A surveying instrument's vertical axis is clamped by this collar, then turned finely by pushing its arm. Datum: the axis, at the collar's mid-height; x runs along the arm. Sizes in mm.

- Hardened steel journal, 35.96 across, 12.2 between shoulders.
- Clamp, in line on x: a 5 mm pad on the journal, then a spring and a 5 mm rod, pushed with 44 N by a cam. An M6 × 5 screw backs the cam at x = 52.5.
- Cam: 9 mm across, parallel to y at x = 48, entering from −y as far as y = 2.6.
- Fine screw: emerges from the cam with a 7 mm clip and pushes toward +y at x = 48, y = 6.5. It moves the arm 2 mm each way.
- Plunger: pushes back at x = 48, y = 25, with 38 to 55 N.
- Hold 0.3 N m at a friction of 0.15.
- Room: x up to 61.
- 2,000 a year.

A plain round bore holds only 2 × 44 × 0.15 × 0.018 = 0.24 N m. I relieve the bore opposite the pad, so that the journal lies between two lands, each 70° from the line of the push. Each land then carries 63 N, and the grip rises to 0.46 N m.

Brass slides on the hardened journal without scoring it. The collar is milled from plate, 12 mm thick, which leaves 0.2 mm between the shoulders. The ring round the journal is 48 mm across.

The cam's eye is a blind 9.8 mm bore. It leaves 0.4 mm round the cam, enough for the arm's 2.4° of swing, and its floor at y = 6.5 takes the fine screw. A tail on the arm reaches to y = 25 to meet the plunger.

One 5.2 mm hole from the arm's end to the journal guides rod, spring and pad, and its tapped mouth takes the backing screw.

The model, in build123d:

```python
"""Azimuth collar."""

from build123d import *

COARSE = {2: 0.4, 2.5: 0.45, 3: 0.5, 4: 0.7, 5: 0.8, 6: 1}
HUB_D = 36
AZIMUTH_ARM = 48
AZIMUTH_PLUG = 54
ELEVATION_ARM = 56
ELEVATION_PLUG = 38.5
COLLAR_T = 12
COLLAR_OD = 48
EYE_FRONT = -6
EYE_FLOOR = 6.5
EYE_END = 9.5
CAM_D = 9
RELIEF_D = 35.6
RELIEF_AT = -0.6
CLAMP_WAY_D, ADJUSTER = 5.2, (6, 5)
PLUG_L = 22
PLUNGER_OUT = 7


def toward(origin, z_dir):
    return Plane(origin, z_dir=z_dir).location


def rod(d, start, end, d_end=None):
    """A cylinder, or a cone if it ends in another diameter."""
    way = Vector(end) - Vector(start)
    plane = Plane(start, z_dir=way)
    return Solid.make_cone(d / 2, d_end / 2, way.length, plane) if d_end else Solid.make_cylinder(d / 2, way.length, plane)


def outline(points, z=0):
    """A face through (x, y) or (x, y, corner radius)."""
    face = Face(Wire.make_polygon([(*p[:2], z) for p in points]))
    for x, y, r in (p for p in points if len(p) > 2 and p[2]):
        face = face.fillet_2d(r, [face.vertices().sort_by_distance((x, y, z))[0]])
    return face


def spun(profile):
    """A solid of revolution about z from (diameter, z) or (diameter, z, corner radius)."""
    return Solid.revolve(Plane.XZ * outline([(p[0] / 2, *p[1:]) for p in profile]), 360, Axis.Z)


def drilled(at, along, d, depth, **more):
    return dict(at=tuple(at), along=tuple(along), d=d, depth=depth, **more)


def tapped(at, along, d, deep, pitch=None, through=False):
    pitch = pitch or COARSE[d]
    deep += 2.2 * pitch * through
    return drilled(at, along, round(d - pitch, 2), round(deep + 2 * pitch, 2), tap=d, tap_depth=round(deep, 2), pitch=pitch)


def hole_shapes(holes):
    """Drilled holes with their points; threads stand at the major diameter."""
    shapes = []
    for hole in holes:
        d, depth = hole.get("ream", hole["d"]), hole["depth"]
        mouth = hole.get("tap", d)
        sink = hole.get("countersink", mouth)
        profile = [(0, -0.4), (sink, -0.4), *([(sink, 0), (mouth, (sink - mouth) / 2)] if sink > mouth else [])]
        profile += [(mouth, hole["tap_depth"]), (d, hole["tap_depth"])] if "tap" in hole else []
        shapes.append(toward(hole["at"], hole["along"]) * spun([*profile, (d, depth), (0, depth + 0.3 * d)]))
    return shapes


ARMS = (AZIMUTH_ARM, ELEVATION_ARM)
PLUG_SEATS = (AZIMUTH_PLUG, ELEVATION_PLUG)


def collar_back(axis):
    return PLUG_SEATS[axis] - PLUG_L - PLUNGER_OUT


def collar_face(axis):
    arm, back = ARMS[axis], collar_back(axis)
    tail = [(arm + EYE_END, EYE_FLOOR + 3, 5), (arm + 4.3, back, 2), (arm - 5, back, 2), (arm - 5, 4.5, 3.5)] if back > 15 else [(arm + EYE_END, back, 2), (arm - 7, back, 2), (arm - 11, 4.5, 3.5)]
    with BuildSketch() as shape:
        Circle(COLLAR_OD / 2)
        add(outline([(0, EYE_FRONT), (arm + EYE_END, EYE_FRONT, 2), *tail, (0, 4.5)]))
        fillet([v for v in shape.vertices() if abs(Vector(v).length - COLLAR_OD / 2) < 0.01 and v.X > 0 and abs(v.Y) > 1], 5)
    return shape.sketch.face()


def collar_holes(axis):
    """The clamp rod's way, closed by the adjusting screw."""
    arm = ARMS[axis]
    return [tapped((arm + EYE_END, 0, 0), (-1, 0, 0), ADJUSTER[0], 7) | {"d": CLAMP_WAY_D, "depth": arm + EYE_END - HUB_D / 2 + 1}]


axis = 0

with BuildPart() as clamp:
    extrude(collar_face(axis), amount=COLLAR_T / 2, both=True)
    add([rod(d, (x, 0, -COLLAR_T), (x, 0, COLLAR_T)) for d, x in ((HUB_D, 0), (RELIEF_D, RELIEF_AT))], mode=Mode.SUBTRACT)
    add([rod(CAM_D + 0.8, (ARMS[axis], EYE_FRONT - 1, 0), (ARMS[axis], EYE_FLOOR, 0)), *hole_shapes(collar_holes(axis))], mode=Mode.SUBTRACT)

result = clamp.part
```
